Each of a circuit breaker's two push buttons, open and close, works a release lever behind the front cover. This part carries the push from button to lever. Distances are in mm from the cover's outer face.
- Button: plastic, its inside face 17.5 in front. A central boss, 8.7 to 8.9 in diameter, runs back from there to 8 in front.
- Guide: a plastic bore from 11 to 22 behind, tapering from 8.39 to 8.16. Its rear end must also stop the button from coming out; a spring pushes outward with 7 N at rest and 14 N pressed.
- Lever: its flat front face stands 41 behind at rest. It is pushed 10 and turns 16 degrees meanwhile.
- The lever resists with about 29 N, by estimate.
- 10,000 operations, indoors, without service.
- 3,000 a year.

A stem that slides in plastic and pushes on a steel lever 10,000 times should itself be steel. I turn it from 7.938 mm bright bar in 11SMnPb30 and zinc-plate it. The bar's own surface is the sliding surface, with 0.22 mm of play at the guide's narrow end.

It is 58.5 mm long. The front 9.5 mm is a knurled spigot of 6.5 mm on which the button is moulded. The smaller diameter leaves 1.1 mm of plastic round it in the boss; the full bar would leave 0.4 mm. The shoulder behind takes the push: 29 N on 16 mm² is under 2 MPa.

The rear end has a 3.5 mm radius, so the lever rolls on a curve as it turns through 16 degrees, and no corner scrapes it.

A 6 mm groove takes a standard retaining clip, which bears on the guide's rear end and holds the button against its spring.

The part in build123d (millimetres):

```python
"""Button stem."""

from functools import cache
from math import radians, sin, tan
from build123d import *

CLIP = {3.2: (7, 0.6), 4: (9, 0.7), 6: (12, 0.7), 8: (16, 1), 9: (18.5, 1.1), 12: (23, 1.3)}  # DIN 6799 by groove: outside, thickness
BUTTON_STEM = 7.938
BUTTON_FACE = 19.5
BUTTON_WALL = 2
BUTTON_BOSS = 8
BUTTON_SPIGOT = 6.5
BEZEL_BOSS = 22
RELEASE_Y = 45
RELEASE_W = 8


def outline(*corners):
    """A face within corners (u, v) or (u, v, radius)."""
    turns = []
    for before, corner, after in zip(corners[-1:] + corners[:-1], corners, corners[1:] + corners[:1]):
        point = Vector(corner[:2])
        if len(corner) == 2 or not corner[2]:
            turns.append([point])
            continue
        back, on = (Vector(before[:2]) - point).normalized(), (Vector(after[:2]) - point).normalized()
        half = radians(back.get_angle(on)) / 2
        run, rise = corner[2] / tan(half), corner[2] / sin(half) - corner[2]
        turns.append([point + back * run, point + (back + on).normalized() * rise, point + on * run])
    edges = []
    for turn, following in zip(turns, turns[1:] + turns[:1]):
        if len(turn) == 3:
            edges.append(Edge.make_three_point_arc(*turn))
        if (following[0] - turn[-1]).length > 1e-6:
            edges.append(Edge.make_line(turn[-1], following[0]))
    return Face(Wire(edges))


def panel(us, vs, radius=0):
    """A rectangle between two values of u and two of v."""
    return outline((us[0], vs[0], radius), (us[1], vs[0], radius), (us[1], vs[1], radius), (us[0], vs[1], radius))


def spin(face, mode=Mode.ADD, plane=Plane.XZ):
    """Revolves a section in (radius, height) about the plane's upright axis."""
    with BuildSketch(plane) as profile:
        add(face)
    revolve(profile.sketch, Axis(plane.origin, plane.y_dir), mode=mode)


def clip_groove(size, start):
    """The groove for a DIN 6799 clip that lies from start upward."""
    spin(panel((size / 2, size), (start, start + CLIP[size][1] + 0.05)), Mode.SUBTRACT)


@cache
def make_button_stem():
    """The button is moulded on its knurled spigot."""
    tip, spigot, end = RELEASE_W / 2 - RELEASE_Y, BUTTON_SPIGOT / 2, BUTTON_FACE - BUTTON_WALL
    with BuildPart() as stem:
        spin(outline((0, tip), (BUTTON_STEM / 2, tip, 3.5), (BUTTON_STEM / 2, BUTTON_BOSS), (spigot, BUTTON_BOSS), (spigot, end, 1), (0, end)))
        clip_groove(6, -BEZEL_BOSS - CLIP[6][1] - 0.05)
    return stem.part


result = make_button_stem()
```
